A harvester head carries two ball lock pins that are used only during service; in work, each rides in a holder of its own. The holder stands upright on the face of a 12 mm structural steel plate, open at both ends. The pin weighs 520 g and is 24.9 mm thick. Its 36 mm collar rests on the holder's top, and its sprung balls, which stand out to 27.2 mm, begin 75 mm below the collar. They must catch under the holder, so that hard shaking can't throw the pin out. Rain and dirt must drain away. Two for each head make 160 a year.

A plain length of tube holds the pin, drains freely and needs no moving part. It is turned from S355, which welds directly to the plate.

The length is 75 mm, so that the balls spring out just below the lower end. The bore is 26 mm: loose on the 24.9 mm shank even when dirty, yet too tight for balls standing out to 27.2 mm.

An outside diameter of 40 mm gives the 36 mm collar a full seat inside the chamfer, and a 7 mm wall that takes the weld without closing the bore much. Chamfers of 1 mm at both mouths guide the pin in.

CAD program (build123d, mm):

```python
"""Lock tube."""

import math
from build123d import *

HEAVY = 25
LEAD_IN = 1
PIN = 25
NIPPLE_THREAD = 8
CHANNEL_X = 220
CHEEK_X = CHANNEL_X + HEAVY * 1.5
YOKE_X = 320
LOCK_HOLE = PIN + 1
LOCK_GRIP = YOKE_X - CHEEK_X + HEAVY / 2
LOCK_TUBE_D = 40


def outline(*corners):
    """A face inside corners (x, y) or (x, y, radius)."""
    points, stops = [Vector(c[0], c[1]) for c in corners], []
    for k, corner in enumerate(corners):
        here = points[k]
        if len(corner) < 3:
            stops.append([here])
            continue
        back, on = (points[k - 1] - here).normalized(), (points[(k + 1) % len(points)] - here).normalized()
        half = math.acos(back.dot(on)) / 2
        reach = corner[2] / math.tan(half)
        stops.append([here + back * reach, here + (back + on).normalized() * corner[2] * (1 / math.sin(half) - 1), here + on * reach])
    edges = [Edge.make_three_point_arc(*stop) for stop in stops if len(stop) == 3]
    edges += [Edge.make_line(a[-1], b[0]) for a, b in zip(stops, stops[1:] + stops[:1]) if (a[-1] - b[0]).length > 1e-6]
    return Face(Wire(edges))


def half_section(*corners):
    """The half section of a turned piece, from corners (diameter, z), to be revolved about z."""
    return Plane.XZ * outline(*[(corner[0] / 2, *corner[1:]) for corner in corners])


def drilled(diameter, at, way, deep):
    """A hole from a point on a face, along a direction."""
    return Solid.make_cylinder(diameter / 2, deep, Plane(at, z_dir=way))


CUT = Mode.SUBTRACT
outside = LOCK_TUBE_D
bore = LOCK_HOLE
long = LOCK_GRIP
seat = None
seat_deep = 0
nipple = None
grease_hole = NIPPLE_THREAD

mouth = seat or bore
inside = [(seat, long - seat_deep), (bore, long - seat_deep), (bore, seat_deep), (seat, seat_deep)] if seat else []
ends = [(mouth, LEAD_IN), (mouth + 2 * LEAD_IN, 0), (outside - 2 * LEAD_IN, 0), (outside, LEAD_IN)]
with BuildPart() as tube:
    revolve(half_section(*ends, *[(d, long - z) for d, z in ends[::-1]], *inside), Axis.Z)
    if nipple:
        add(drilled(grease_hole, (0, 0, long - nipple), (1, 0, 0), outside), mode=CUT)

result = tube.part
```
